We need the barrel of a 40 mm bore air cylinder, 5,000 a year. Datum: bore axis, mid-length; z along the bore, y towards the port face.

- Piston: 11 mm long, 60 mm stroke, seal lips 40.6 mm free. Its stops stand 2.5 mm inside each end.
- Caps: 39.94 mm spigots with O-rings 40.6 mm across, seated from 1.2 mm inside each end. Match their outline: 54.5 mm square, top and bottom 49.5 mm wide before 0.8 mm corner radii, flanks straight for 28 mm, then curving in.
- Cap screws: M10x1, reaching 16 mm in, 6.5 kN each. Front (+z) at (-19, 19) and (19, -19); rear at the other two corners. M5 bolts pass through all four.
- Switch slots: two in each face except the port face, 11 mm apart, 5.4 mm mouth, 6.6 mm room, 5.7 mm deep. Switches read a magnet in the piston.

10 bar; damp indoor air.

The length follows from the stack: 60 + 11 + 2 × 2.5 = 76 mm.

Slots, screw channels and outline all run straight through, so I extrude the section in 6063-T6, then fine bore and anodise it. Aluminium also lets the magnet's field through. Five voids lighten the section and keep its walls near 1.8 mm.

The channels are extruded at 8.4 mm. Each used end is bored to 9 mm, 21 mm deep, and tapped for 18 mm, which clears the 16 mm screws. On one diagonal four flutes take about a quarter of the thread; the rest sees 6,500 / (π × 10 × 16 × 0.75) = 17 MPa.

A flute also leaves the thinnest wall to the plain bore, 1.57 mm. At 10 bar that gives 1 × 20 / 1.57 = 13 MPa.

Each mouth opens at 20 degrees over 1.2 mm to 40.87 mm. Lips and O-rings at 40.6 mm start on the cone, and the O-rings end up in plain bore.

CAD program (build123d, mm):

```python
"""Barrel."""

from math import radians, tan
from build123d import *

BORE = 40
SIDE = 54.5
FLAT = 49.5  # port face and underside, between the curved flanks
FLANK = 28  # straight middle of a flank
CORNER_R = 0.8
EDGE = 0.2  # broken edge round both ends and at the mouths of the tapped holes
PATTERN = 38  # mounting square of ISO 21287 for this bore
SCREW_CORNERS = [(-PATTERN / 2, PATTERN / 2), (PATTERN / 2, -PATTERN / 2)]
OTHER_CORNERS = [(-x, y) for x, y in SCREW_CORNERS]
SLOT_FACES = (90, 180, 270)  # degrees from the port face
SLOT_PITCH = 11
SLOT_MOUTH = 5.4
SLOT_ROOM = 6.6
SLOT_LIP = 1.4
SLOT_DEPTH = 5.7
SLOT_R = 0.5
BARREL_L = 76
BORE_LEAD_IN_L = 1.2  # the mouth is wider than the lips and the fitted O-rings, so both start on the cone
BORE_LEAD_IN_ANGLE = 20
BORE_MOUTH_D = BORE + 2 * BORE_LEAD_IN_L * tan(radians(BORE_LEAD_IN_ANGLE))
WALL = 1.8  # round the voids of the profile
VOID_R = 0.7
RIB_X = 8  # rib between the two voids under the port face
FLUTE_D = 1.8
FLUTE_AT = 4.4
CHANNEL_D = 8.4  # as extruded; each is bored to size and place before it is tapped
CHANNEL_BORE_DEPTH = 21
CHANNEL_TAP_DEPTH = 18
SCREW_D = 10
SCREW_PITCH = 1
SCREW_CORE_D = SCREW_D - SCREW_PITCH
FROM_TOP = (Align.CENTER, Align.CENTER, Align.MAX)


def half_section(*points):
    """A closed outline of (diameter, z) points, to be revolved about z; a third number rounds that corner."""
    with BuildSketch(Plane.XZ) as section:
        with BuildLine():
            Polyline(*[(d / 2, z) for d, z, *_ in points], close=True)
        make_face()
        for d, z, radius in (point for point in points if len(point) == 3):
            fillet(section.vertices().sort_by_distance((d / 2, z))[0], radius)
    return section.sketch


def outline():
    """Flat port face and underside; the flanks curve in to meet them."""
    with BuildSketch() as section:
        with BuildLine():
            Line((SIDE / 2, 0), (SIDE / 2, FLANK / 2))
            TangentArc((SIDE / 2, FLANK / 2), (FLAT / 2, SIDE / 2), tangent=(0, 1))
            Line((FLAT / 2, SIDE / 2), (0, SIDE / 2))
            mirror(about=Plane.YZ)
            mirror(about=Plane.XZ)
        make_face()
        fillet(section.vertices().filter_by(lambda v: abs(abs(v.X) - FLAT / 2) < 1e-3), CORNER_R)
    return section.sketch


def switch_slots():
    """The six T-slots, each with a flared mouth."""
    top, flare = SIDE / 2, (SLOT_ROOM - SLOT_MOUTH) / 2
    wall = [(SLOT_ROOM / 2, top + 1), (SLOT_ROOM / 2, top), (SLOT_MOUTH / 2, top - flare), (SLOT_MOUTH / 2, top - SLOT_LIP),
            (SLOT_ROOM / 2, top - SLOT_LIP - flare), (SLOT_ROOM / 2, top - SLOT_DEPTH)]
    with BuildSketch() as slot:
        Polygon(*[(-x, y) for x, y in wall], *reversed(wall), align=None)
        fillet(slot.vertices().group_by(Axis.Y)[0], SLOT_R)
    with BuildSketch() as slots:
        with Locations(*[Rot(0, 0, angle) for angle in SLOT_FACES]):
            with GridLocations(SLOT_PITCH, 0, 2, 1):
                add(slot.sketch)
    return slots.sketch


def channels():
    """Screw channels as extruded: fluted for the front screws, round for the rear ones."""
    with BuildSketch() as section:
        with Locations(*SCREW_CORNERS, *OTHER_CORNERS):
            Circle(CHANNEL_D / 2)
        with Locations(*SCREW_CORNERS):
            with PolarLocations(FLUTE_AT, 4, start_angle=45):
                Circle(FLUTE_D / 2)
    return section.sketch


def voids():
    """Voids that keep the barrel's walls even: two under the port face, three beside the round channels."""
    inner, middle = SIDE / 2 - WALL, PATTERN / 2
    slots_end = (SLOT_PITCH + SLOT_ROOM) / 2 + WALL
    rooms = [(-middle, RIB_X - WALL / 2, middle, inner), (RIB_X + WALL / 2, middle, middle, inner),
             (middle, inner, slots_end, middle), (-inner, -middle, -middle, -slots_end), (-middle, -slots_end, -inner, -middle)]
    with BuildSketch() as section:
        for x0, x1, y0, y1 in rooms:
            with Locations((x0, y0)):
                Rectangle(x1 - x0, y1 - y0, align=Align.MIN)
        Circle(BORE / 2 + WALL, mode=Mode.SUBTRACT)
        with Locations(*SCREW_CORNERS, *OTHER_CORNERS):
            Circle(SCREW_D / 2 + WALL, mode=Mode.SUBTRACT)
        offset(amount=-VOID_R)
        offset(amount=VOID_R)
    return section.sketch


end = BARREL_L / 2
with BuildPart() as barrel:
    extrude(outline(), end, both=True)
    chamfer(barrel.edges().group_by(Axis.Z)[0] + barrel.edges().group_by(Axis.Z)[-1], EDGE)
    for hollow in (switch_slots(), channels(), voids()):
        extrude(hollow, end, both=True, mode=Mode.SUBTRACT)
    revolve(half_section((0, -end), (BORE_MOUTH_D, -end), (BORE, BORE_LEAD_IN_L - end), (BORE, end - BORE_LEAD_IN_L), (BORE_MOUTH_D, end), (0, end)),
            Axis.Z, mode=Mode.SUBTRACT)
    # Each end is bored and tapped on the diagonal that its cap's screws use
    for face in (Pos(0, 0, end), Rot(0, 180, 0) * Pos(0, 0, end)):
        with Locations(*[face * Pos(x, y) for x, y in SCREW_CORNERS]):
            Cylinder(SCREW_CORE_D / 2, CHANNEL_BORE_DEPTH, align=FROM_TOP, mode=Mode.SUBTRACT)
            Cylinder(SCREW_D / 2, CHANNEL_TAP_DEPTH, align=FROM_TOP, mode=Mode.SUBTRACT)
            Cone(SCREW_D / 2, SCREW_D / 2 + EDGE, EDGE, align=FROM_TOP, mode=Mode.SUBTRACT)

result = barrel.part
```
